A column of a therapy machine slides sideways on two profile rails, 15 mm wide and 280 mm long, each with five M4 screws at 60 mm pitch; this part carries one rail on a deck of 4 mm mild steel that welding has pulled out of flat. The rail's underside must lie 8 mm above the deck, straight and parallel to its partner 145 mm away, and the deck has 6 mm holes under the screws. The front rail is pressed down with up to 1.1 kN and the rear one pulled up with 0.8 kN; forty are needed a year.

A rail bends to whatever it is screwed to, so its seat has to be cut after the deck has finished moving. I weld on a plain mild steel bar, 300 × 30 × 10 mm, and then mill the seats of both bars of a column in one set-up, which makes them level and parallel to each other.

The cut takes 2 mm off most of the width and leaves a shoulder 7.5 mm wide along one side. The rail is pushed against that shoulder, so nobody has to align it with a gauge. Under the rail 8 mm of steel remains, two diameters of M4 thread. Even if only two screws share the 0.8 kN pull, each carries 400 N. The five threads go right through, and the tap runs out into the deck's holes. The bar is 10 mm longer than the rail at each end.

CAD program (CadQuery, mm):

```python
"""Rail pad. A seat for the track, and an edge to lay it against.

z = 0 is the floor; the deck's top is z = 117.
"""

import cadquery as cq

RAIL_W = 15
PAN_Z = (45, 117)
TRACK_HOLES = [60 * k for k in range(-2, 3)]
TRACK_Z = 125
RAIL_PAD = (30, 10)
RAIL_PAD_L = 300

RAIL_PAD_HOLES = [(x, 0) for x in TRACK_HOLES]
RAIL_PAD_Z = (PAN_Z[1], PAN_Z[1] + RAIL_PAD[1])

# The pad's section, with the step that the track lies against
result = (
    cq.Workplane("YZ")
    .workplane(offset=-RAIL_PAD_L / 2)
    .moveTo(-RAIL_PAD[0] / 2, RAIL_PAD_Z[0])
    .lineTo(RAIL_PAD[0] / 2, RAIL_PAD_Z[0])
    .lineTo(RAIL_PAD[0] / 2, RAIL_PAD_Z[1])
    .lineTo(RAIL_W / 2, RAIL_PAD_Z[1])
    .lineTo(RAIL_W / 2, TRACK_Z)
    .lineTo(-RAIL_PAD[0] / 2, TRACK_Z)
    .close()
    .extrude(RAIL_PAD_L)
)

# Screw holes along the track
result = result.cut(
    cq.Workplane("XY")
    .workplane(offset=RAIL_PAD_Z[0])
    .pushPoints(RAIL_PAD_HOLES)
    .circle(4 / 2)
    .extrude(RAIL_PAD[1])
)
```
